Design the shaft that takes the motor's torque to the belt pulley: 3.8 N m at peak, up to 960 rpm, with 640 N of belt pull across it. All positions count from the pulley's middle.

The pulley is 17 mm long, bored 14 H7, and has two M4 set screws at its middle, 90 degrees apart. A guide flange, bored 13.95 mm and 3.8 mm long, is pressed on against each of its ends. Two 12 x 24 x 6 bearings have their inner faces at 12.4 mm on either side and must be located along the shaft. On the idle side, nothing may pass 20 mm.

On the motor side a clamp hub, bored 12 mm, covers 32 to 48 mm. A servo's own shaft can come in as far as 49 mm, and the two must not touch. Indoor use; 3,000 a year.

Torque hardly loads this shaft: at its thinnest, 11.6 mm, 3.8 N m makes 16T / πd³ = 12 MPa. Fits decide the rest, so it is 303 stainless, turned and then ground.

The middle is a 13.98 mm barrel. The pulley slides on and the flanges press on with 0.03 mm of interference. The barrel's ends, 12.4 mm out, are the shoulders for the bearings, and a 1 mm relief beside each lets the grinding wheel run out. The bearing seats are 12.006 mm, for a light press. Beyond them the motor end drops to 11.99 mm, so the coupling hub slides on.

That end stops at 47 mm, with 15 mm inside the hub and 2 mm short of a servo's shaft. The idle end stops flush with its bearing at 18.4 mm. Two flats, 0.8 mm deep, give the set screws a positive seat.

The model, in build123d:

```python
"""Drive shaft."""

from build123d import *

BEARING_BORE = 12
BEARING_W = 6
SHAFT_D, SHAFT_CHAMFER = BEARING_BORE + 0.006, 0.5  # ground to k5
STUB_D, SHAFT_OUT = BEARING_BORE - 0.01, 47  # g6 for the coupling; it ends 2 short of a servo's 30 mm shaft
PULLEY_BORE = 14  # reamed H7
BARREL_D, BARREL_CHAMFER = PULLEY_BORE - 0.02, 0.2  # the shaft's middle, which carries pulley and flanges
SHOULDER_Y, RELIEF_D, RELIEF_W = 12.4, 11.6, 1  # the bearings are pressed home against the barrel's ends
SHAFT_END = SHOULDER_Y + BEARING_W
FLAT_L, FLAT_DEEP = 4.5, 0.8  # under the set screws
SET_ANGLES = (0, 90)
UP = (Align.CENTER, Align.CENTER, Align.MIN)
SIDES = (-1, 1)
out = SHAFT_OUT

with BuildPart() as bar:
    Cylinder(BARREL_D / 2, 2 * SHOULDER_Y)
    chamfer(bar.edges().filter_by(GeomType.CIRCLE), BARREL_CHAMFER)
    Cylinder(SHAFT_D / 2, 2 * SHAFT_END)
    Cylinder(STUB_D / 2, out, align=UP)
    ends = bar.edges().group_by(Axis.Z)
    chamfer(ends[0] + ends[-1], SHAFT_CHAMFER)
    for s in SIDES:  # reliefs for the grinding wheel
        with BuildSketch(Plane.XY.offset(s * SHOULDER_Y)):
            Circle(BARREL_D / 2)
            Circle(RELIEF_D / 2, mode=Mode.SUBTRACT)
        extrude(amount=s * RELIEF_W, mode=Mode.SUBTRACT)
    for angle in SET_ANGLES:
        with BuildSketch(Plane.YZ.rotated((0, 0, angle)).offset(BARREL_D / 2 - FLAT_DEEP)):
            Rectangle(BARREL_D, FLAT_L)
        extrude(amount=1, mode=Mode.SUBTRACT)

result = bar.part
```
